- Holds a circuit board upright across an electrical box. Datum: the centre of the board's back face.
- Board: 110 × 52 mm, with four 3.2 mm holes at 50 mm sideways and 21 mm up and down from the centre. Soldered pins stick out of the back.
- Box walls: 161 mm apart inside. M3 screws come through each wall 18.5 mm behind the board's back face, 18 mm above and below the centre. They can only be turned from outside.
- A round column stands 36.5 mm behind the board.
- Cables cross the box from 34 mm below the centre downward.
- Load: the push of a hand on the board's plugs. Indoors, dry.
- One per box, 300 boxes a year.

The board must be bridged between two walls and fixed from outside, so the carrier is a shallow channel: a web behind the board and a flange against each wall. It is 1.5 mm DC01 with two bends, powder coated.

The web's face lies 6.5 mm behind the board, which keeps the soldered pins clear. Four 4.2 mm holes take pressed-in M3 standoffs, so the board is fitted on the bench with screws from the front. The flanges run back 22 mm from the web's face and hold pressed-in M3 nuts that the wall screws find without a spanner.

The channel is 160.2 mm wide over the flanges. At the full 161 mm between the walls, some 0.1 mm of powder on each flange would make it 161.2 mm, and it would have to be forced in. At 160.2 mm it measures 160.4 mm when coated and slides in with 0.3 mm free on each side; the screws then draw the walls against the flanges.

At 60 mm high, the web backs the whole board against the push of the plugs and still ends 4 mm above the cables. Measured straight back, the flanges end 8 mm before the column's nearest point.

The model, in build123d:

```python
"""Board carrier. The origin is the centre of the web's face, 6.5 mm behind the board's back face; X points to the board, Z up."""

from math import cos, radians, sin
from build123d import *

NEAR, FAR = -1, 1  # the flanges on -Y and +Y
SIDES = (NEAR, FAR)


def corners(x, y, centre=(0, 0)):
    return [(centre[0] + a * x, centre[1] + b * y) for a, b in ((1, 1), (-1, 1), (-1, -1), (1, -1))]


SHEET, BEND_R = 1.5, 1.5
BOX_Y = 82
PLAY = 0.4  # between each wall and the bare flange; the powder coat takes some 0.1 of it
CLINCH_HOLE = 4.2
CARRIER_X, CARRIER_L, CARRIER_Z, CARRIER_H = 130, 22, 78, 60
CARRIER_SCREWS = [(118, CARRIER_Z + z) for z in (-18, 18)]
BOARD_HOLES = corners(50, 21)
DOWN = (Align.CENTER, Align.CENTER, Align.MAX)
CUT = Mode.SUBTRACT


def on_y(points, y, way, spin=0):
    return [Location(Plane((x, y, z), (cos(radians(spin)), 0, sin(radians(spin))), (0, way, 0))) for x, z in points]


def on_x(points, x, way):
    return [Location(Plane((x, y, z), (0, 1, 0), (way, 0, 0))) for y, z in points]


def shifted(points, by):
    return [(a + by[0], b + by[1]) for a, b in points]


def drilled(places, d, depth):
    with Locations(*places):
        Cylinder(d / 2, depth, align=DOWN, mode=CUT)


def layer(sketch, z0, z1, mode=Mode.ADD):
    return extrude(Plane.XY.offset(z0) * sketch, z1 - z0, dir=(0, 0, 1), mode=mode)


def outline(points):
    """A polygon; a third number rounds that corner."""
    with BuildSketch() as s:
        area = sum(a[0] * b[1] - a[1] * b[0] for a, b in zip(points, [*points[1:], points[0]]))
        Polygon(*[p[:2] for p in (points if area > 0 else points[::-1])], align=None)
        for x, y, r in (p for p in points if len(p) > 2 and p[2]):
            fillet(s.vertices().sort_by_distance((x, y, 0))[0], r)
    return s.sketch


t, r, y = SHEET, BEND_R, BOX_Y - SHEET - PLAY
half = [(-CARRIER_L, y - t), (-t, y - t, r)], [(0, y, r + t), (-CARRIER_L, y)]
other = [[(p[0], -p[1], *p[2:]) for p in reversed(run)] for run in half]
with BuildPart() as carrier:
    layer(outline(half[0] + other[0] + other[1] + half[1]), -CARRIER_H / 2, CARRIER_H / 2)
    drilled(on_x(BOARD_HOLES, 0, 1), CLINCH_HOLE, t)
    for s in SIDES:
        drilled(on_y(shifted(CARRIER_SCREWS, (-CARRIER_X, -CARRIER_Z)), s * y, s), CLINCH_HOLE, t)

result = carrier.part
```
